Dogs will bite this soft outer half of a pet ball with up to 200 N, and it must stay watertight, give grip, show a honeycomb and a paw print, and let a finger press a button through it at the pole. It covers a clear polycarbonate half-shell of 24.5 mm outer radius and meets the other half flush at 26 mm radius on the equator; all radii are from the ball's centre. A paw-shaped light rib 1.7 mm wide rises from the shell to 25.5 mm radius and must stay uncovered, and at the pole the shell has an 11 mm hole with the button's domed head below, at 23.8 mm radius, which needs 0.8 mm of push; 200,000 a year.

A soft TPU that bonds to polycarbonate, moulded straight over the shell, gives grip and seals round the light rib without glue. The skin is 1.5 mm thick.

It runs unbroken over the button. The paw's pad and toes are sunk by 0.45 mm with sloping walls, which would thin the skin just where a finger presses. There it is thickened inward to 24.05 mm radius, so 1.5 mm remains, with 0.25 mm free above the button's head.

The honeycomb is a ring of ten linked cells, with grooves about 0.9 mm wide and 0.5 mm deep, so 1 mm of skin stays under them. Their flanks slope at 20 degrees. Near the equator the grooves face sideways, so four slides form them. The slope alone frees only the grooves that face within about 20 degrees of a slide's draw. At the ends of its quarter they face 45 degrees off, and their flanks hook behind the steel by about 0.2 mm; there the soft TPU gives way as the slide draws out. A groove 0.6 mm deep frames the smooth cap. The window follows the light rib, whose top stays 0.5 mm below the surface, so nothing hard projects.

The model, in CadQuery:

```python
"""Upper skin."""

import math
import cadquery as cq

BALL_R = 26
SKIN = 1.5
LINER_WALL = 2
LINER_R = BALL_R - SKIN
CAVITY_R = LINER_R - LINER_WALL
CELLS = 10
POLE_SPUR, POLE_CORNER, LINK_CORNER, RIM_CORNER, RIM_SPUR = (46, 10.5), (54, 6.5), (63, 12), (72, 6), (81.5, 14)
GROOVE_W = 0.9
GROOVE_DEPTH = 0.5
GROOVE_DRAFT = 20
CAP_EDGE, CAP_GROOVE = 36.5, 41  # the groove's two lips, in degrees from the pole: 31 and 34 across
CAP_SLOPE = 2  # the cap's edge slopes down to the groove's floor over so many degrees
CAP_GROOVE_DEPTH = 0.6
TOES = ((3, 5.7, 12), (7.9, 2.3, 15))  # x, y, outward lean
TOE_A, TOE_B = 2.5, 3.3
PAD_HALF = ((0, 1.5), (2.7, 0.7), (4.6, -1), (6.2, -3.4), (6.8, -5.6), (5.9, -7.8), (3.3, -8.9), (1.3, -8.4), (0, -8))
PAW_DEPTH, PAW_SLOPE = 0.45, 0.35  # toes and pad are sunk, with sloping walls
HEEL_X, HEEL_Y, HEEL_R = 2.9, -4.9, 4  # the pad's two lobes, which the light band follows
PALM_R = 7.3
BAND_GAP = 0.8
BAND_W = 1.7
BRIDGE_W = 5.8  # the band is open at the heel
POLE_BORE_D = 11  # the skin spans it, and gives under a finger
POLE_SKIN_R = LINER_R - PAW_DEPTH  # there the skin is thickened inward, so that the sunk pad keeps the full wall


def across(radius, z):
    """Radius of a sphere's section at height z (or its height at that radius)."""
    return math.sqrt(radius**2 - z**2)


def lean(height, angle):
    return abs(height) * math.tan(math.radians(angle))


def meridian(radius, polar):
    """A point (r, z) so many degrees from the pole."""
    return radius * math.sin(math.radians(polar)), radius * math.cos(math.radians(polar))


def turned(*steps):
    """A solid of revolution about z. A step is a corner (r, z), or (r, z, R) if an arc of radius R leads to it."""
    section = cq.Workplane("XZ").moveTo(*steps[0][:2])
    for r, z, *arc in (*steps[1:], steps[0]):
        section = section.radiusArc((r, z), arc[0]) if arc else section.lineTo(r, z)
    return section.close().revolve(360, (0, 0, 0), (0, 1, 0))


def dome(radius):
    return cq.Workplane("XY").sphere(radius, angle1=0)


def land(*corners):
    """A field of skin between grooves, with sloping flanks."""
    points = []
    for polar, turn in corners:
        r, z = meridian(BALL_R, polar)
        points.append(cq.Vector(r * math.cos(math.radians(turn)), r * math.sin(math.radians(turn)), z))
    middle, root = sum(points, cq.Vector()) * (1 / len(points)), 1.3
    plane = cq.Plane(middle, cq.Vector(0, 0, 1).cross(middle), middle)
    return (
        cq.Workplane(plane)
        .workplane(offset=-root)
        .polyline([plane.toLocalCoords(p).toTuple()[:2] for p in points])
        .close()
        .offset2D(lean(root, GROOVE_DRAFT) - GROOVE_W / 2, "intersection")
        .extrude(2.5 * root, taper=GROOVE_DRAFT)
    )


def honeycomb():
    """The grooves of one half: a belt round the ball, less the fields that stay."""
    left = lambda corner: (corner[0], -corner[1])
    next_cell = lambda corner: (corner[0], 360 / CELLS - corner[1])
    run_out = lambda corner, spur: tuple(s + (s - c) / 4 for c, s in zip(corner, spur))
    a, b, c, d, e = run_out(POLE_CORNER, POLE_SPUR), POLE_CORNER, LINK_CORNER, RIM_CORNER, run_out(RIM_CORNER, RIM_SPUR)
    fields = [
        land(b, left(b), left(c), left(d), d, c),  # the closed cell
        land(a, left(a), left(b), b),  # between its spurs
        land(d, left(d), left(e), e),
        land(next_cell(a), a, b, c, next_cell(c), next_cell(b)),  # the open cells beside its link
        land(next_cell(c), c, d, e, next_cell(e), next_cell(d)),
    ]
    floor, top = BALL_R - GROOVE_DEPTH, BALL_R + 0.1
    grooves = turned(
        (*meridian(floor, POLE_SPUR[0]), -floor),
        meridian(top, POLE_SPUR[0]),
        (*meridian(top, RIM_SPUR[0]), top),
        meridian(floor, RIM_SPUR[0]),
    )
    lands = [field.rotate((0, 0, 0), (0, 0, 1), i * 360 / CELLS).val() for i in range(CELLS) for field in fields]
    return grooves.cut(cq.Workplane("XY").newObject(lands))


def plain_skin():
    """A half of the skin with its honeycomb and the groove round its cap."""
    floor, top = BALL_R - CAP_GROOVE_DEPTH, BALL_R + CAP_GROOVE_DEPTH
    cap_groove = turned(
        meridian(top, CAP_EDGE - CAP_SLOPE),
        meridian(top, CAP_GROOVE + 0.2),
        meridian(floor, CAP_GROOVE - 0.2),
        (*meridian(floor, CAP_EDGE + CAP_SLOPE), -floor),
    )
    return dome(BALL_R).cut(honeycomb()).cut(cap_groove).cut(dome(LINER_R))


def paw_field(grown):
    """Toes and heel, grown by so much and run together."""
    field = cq.Sketch().circle(PALM_R)
    for side in (1, -1):
        field = field.push([(side * HEEL_X, HEEL_Y)]).circle(HEEL_R + grown)
        for x, y, tilt in TOES:
            field = field.push([(side * x, y)]).ellipse(TOE_A + grown, TOE_B + grown, -side * tilt)
    return field.reset().clean()


def band_outline():
    reach = BRIDGE_W / 2 + 0.01
    return (
        paw_field(BAND_GAP + BAND_W)
        .face(paw_field(BAND_GAP), mode="s")
        .push([(0, -BALL_R / 2)])
        .rect(BRIDGE_W, BALL_R, mode="s")
        .reset()
        .clean()
        .vertices(cq.selectors.BoxSelector((-reach, -BALL_R, -1), (reach, 0, 1)))
        .fillet(0.8)
        .reset()
    )


bore = POLE_BORE_D / 2
prints = cq.Workplane("XY", origin=(0, 0, CAVITY_R)).spline(
    [*PAD_HALF, *[(-x, y) for x, y in reversed(PAD_HALF[1:-1])]], periodic=True, makeWire=True
)
for side in (1, -1):
    for x, y, tilt in TOES:
        prints = prints.pushPoints([(side * x, y)]).ellipse(TOE_A, TOE_B, -side * tilt)
prints = (
    prints.extrude(8)
    .cut(cq.Workplane("XZ").sphere(BALL_R - PAW_DEPTH))
    .faces("%SPHERE")
    .edges()
    .chamfer(PAW_SLOPE)
)

skin = (
    plain_skin()
    .union(turned((0, POLE_SKIN_R), (bore, across(POLE_SKIN_R, bore), POLE_SKIN_R), (bore, LINER_R), (0, LINER_R + 0.2)))  # over the button
    .cut(prints)
    .cut(cq.Workplane("XY").placeSketch(band_outline()).extrude(BALL_R + 1))  # the light band's window
)

result = skin
```
